A drone's battery is strapped down on its flat, anodised top plate. Under the front of the battery we want a grip pad on each side of the centre line, two per craft, 8,000 a year.

Datum: craft centre on the plate's top face, x to the side, y aft. The pad's neighbours on its side are:
- a window with corners (11.5, -49.5), (18, -51), (25, -45.5), (25, -39.5), (17.5, -37.5), each rounded to 2 mm;
- a second window whose front edge runs from x = 9.5 to 16 at y = -32.5;
- a screw head at (20, -83), 5.7 mm across and 1.65 mm high, which the battery must not touch.

The battery weighs up to 2.8 kg. In a 10 g landing it may rock onto the front pair, 137 N a pad. Sun, dust, wet grass, 0 to 40 °C.

EPDM grips a battery's wrapping and stands sun and damp. A flat shape needs no mould, so the pad is die cut from 2.5 mm sheet and stuck down. At that thickness the battery rides 0.85 mm above the screw head before the rubber is squeezed.

The outline fills the plate between the windows and the centre line, from y = -33.5 to -81. It keeps 1 mm from the rear window and a little more from the side one, so no edge hangs over an opening and peels. At x = 1.5 it stops short of the centre line, which leaves 3 mm between the two pads.

The area is about 520 mm², so the landing load presses with 137 / 520 = 0.26 MPa, which is light for rubber. Corners are rounded to 1 mm. The same blank, turned over, serves the other side.

The model, in build123d:

```python
"""Front pad."""

from build123d import *

PAD_T, PAD_CORNER = 2.5, 1
FRONT_PAD = [(1.5, -41), (9, -33.5), (12.5, -33.5), (11, -50), (16, -54), (16, -59), (13.5, -63), (13.5, -78), (10.5, -81), (4, -81), (1.5, -78)]
CENTRE_PAD = [(6, 6), (10, 8.5), (19, 8.5), (20, 21), (23, 24.5), (30.5, 16)]
REAR_PAD = [(7, 48.5), (11, 51.5), (25, 51.5), (25, 54), (19, 60)]


def symmetric(half):
    """The whole outline from its +x half."""
    return [*half, *((-x, y) for x, y in reversed(half))]


def outline(points, radius=0):
    """A polygon with rounded corners, facing +z."""
    area = sum(a[0] * b[1] - a[1] * b[0] for a, b in zip(points, [*points[1:], points[0]]))
    with BuildSketch() as shape:
        Polygon(*(points if area > 0 else points[::-1]), align=None)
        if radius:
            fillet(shape.vertices(), radius)
    return shape.sketch


PADS = {"front": FRONT_PAD, "centre": symmetric([*((x, -y) for x, y in CENTRE_PAD), *reversed(CENTRE_PAD)]), "rear": symmetric(REAR_PAD)}
points = PADS["front"]

with BuildPart() as rubber:
    extrude(outline(points, PAD_CORNER), PAD_T)

result = rubber.part
```
